On an upright hexagonal shaft, 8 mm across flats, a spur gear must be kept at its height above the lower bearing. Measured from the top of that bearing's bronze flange, the gear's hub face is at 11.5 mm, and the part fills this distance with about 0.1 mm of end play. Flange and hub are both 14 mm in diameter. The shaft is highly stressed in bending, so it may not be grooved or drilled. The spur gear gives no axial thrust, so the part carries little more than the gear's weight. It turns slowly, in a closed housing with light grease. 10,000 are needed a year.

A loose sleeve holds the gear without touching the shaft's strength, where a circlip or a cross pin would need a groove or a hole.

With hardly any load, plain S235 tube is enough. It is sawn to 11.4, tumbled to remove the burrs and zinc plated. No turning is needed, since the length alone matters.

The hexagon measures 9.24 over its corners, so a bore of 10 slides over it freely. The outside is 12, which keeps the whole end face on the 14 mm bronze flange and on the gear's hub. The wall is 1 mm.

CAD program (build123d, mm):

```python
"""Lower idler spacer."""

from build123d import *

PLAY = 0.1
BASE_H = 18
SHELL_H, CAP_TOP, SPACER_H = 30.5, 37, 12
LOWER_Z = BASE_H + CAP_TOP
MID_Z = LOWER_Z + SHELL_H + SPACER_H / 2
PLATE_ZS = (68, 130)
PLATE_T = 2
GEAR_W = 8
BUSH_FLANGE_T = 2
IDLER_TUBE = (12, 10)
CAM_Z = (118, 127.9)
CUT = Mode.SUBTRACT
BUSH_FACES = (PLATE_ZS[0] + PLATE_T + BUSH_FLANGE_T, PLATE_ZS[1] - BUSH_FLANGE_T)
IDLER_SPACERS = [(BUSH_FACES[0] + PLAY, MID_Z - GEAR_W), (MID_Z + GEAR_W, CAM_Z[0])]


def tube(outside, bore, length):
    with BuildPart() as ring:
        with BuildSketch():
            Circle(outside / 2)
            Circle(bore / 2, mode=CUT)
        extrude(amount=length)
    return ring.part


def idler_spacer(start, end):
    return tube(*IDLER_TUBE, end - start)


result = idler_spacer(*IDLER_SPACERS[0])
```
